- Fills the cable opening of a small servo case, protects the lead from the metal edge and steadies it.
- Datum: the outer face of the case wall, which is 2.6 mm thick.
- Opening: 2.4 mm wide and 4.9 high, straight through, with a 3.0 mm round over its full height, centred 1.5 mm in. It is a notch: its top stays open until the next case piece closes it.
- Lead: three cores of 1.2 mm, side by side and upright. The plug goes on last.
- Inside, the circuit board's edge stands 0.8 mm behind the wall.
- Load: tugs on the lead, outwards.
- Some grease and dust; 3,000 a year.

The piece has to squeeze into its opening and grip the lead, so it is rubber, and NBR because grease may reach it. Compression moulding suits so small a run.

The body is 2.5 × 5.0, 0.1 larger than the notch each way, and the closing case piece presses it down. Its slot is 3.5 × 1.1, 0.1 smaller than the lead, and leaves 0.7 mm of rubber on each side. The slot can stay closed all round, because the lead is threaded through before it gets its plug.

A 2.9 mm round sits in the opening's own round and keys the grommet both ways. Against tugs there is also a flange inside the wall, 4 wide and 0.7 thick, which just clears the board. It extends 0.7 below the body but not above, where the next case piece sits. The lower edges have 0.3 chamfers to start them in the notch.

The part in CadQuery (millimetres):

```python
"""Grommet. Squeezed in the cable opening, where it grips the lead; its flange takes a pull. Origin: middle of its outer face, which looks to -X."""

import cadquery as cq

WIDTH = 30
NOTCH_W, NOTCH_H = 2.4, 4.9  # cable opening
LEAD_IN = 0.3
CAVITY_FROM = -12.4
NOTCH_KEY_D, NOTCH_KEY_X = 3, -13.5
CORE_D = 1.2
SQUEEZE, FLANGE_W, FLANGE_T = 0.1, 4, 0.7  # the grommet is this much larger than the opening, and its slot smaller than the lead

wall, width, height = WIDTH / 2 + CAVITY_FROM, NOTCH_W + SQUEEZE, NOTCH_H + SQUEEZE

key = (
    cq.Workplane("XY", origin=(NOTCH_KEY_X + WIDTH / 2, 0, -height / 2))
    .circle((NOTCH_KEY_D - SQUEEZE) / 2)
    .extrude(height)
)
flange = (
    cq.Workplane("YZ", origin=(wall, 0, -FLANGE_T / 2))
    .rect(FLANGE_W, height + FLANGE_T)
    .extrude(FLANGE_T)
    .edges("|X")
    .fillet(FLANGE_T)
)
slot = (
    cq.Workplane("YZ")
    .slot2D(3 * CORE_D - SQUEEZE, CORE_D - SQUEEZE, 90)
    .extrude(wall + FLANGE_T)
)

grommet = (
    cq.Workplane("XY")
    .box(wall, width, height, centered=(False, True, True))
    .union(key)
    .faces("<Z")
    .edges("not |Y")
    .chamfer(LEAD_IN)
    .union(flange)
    .cut(slot)
)

result = grommet
```
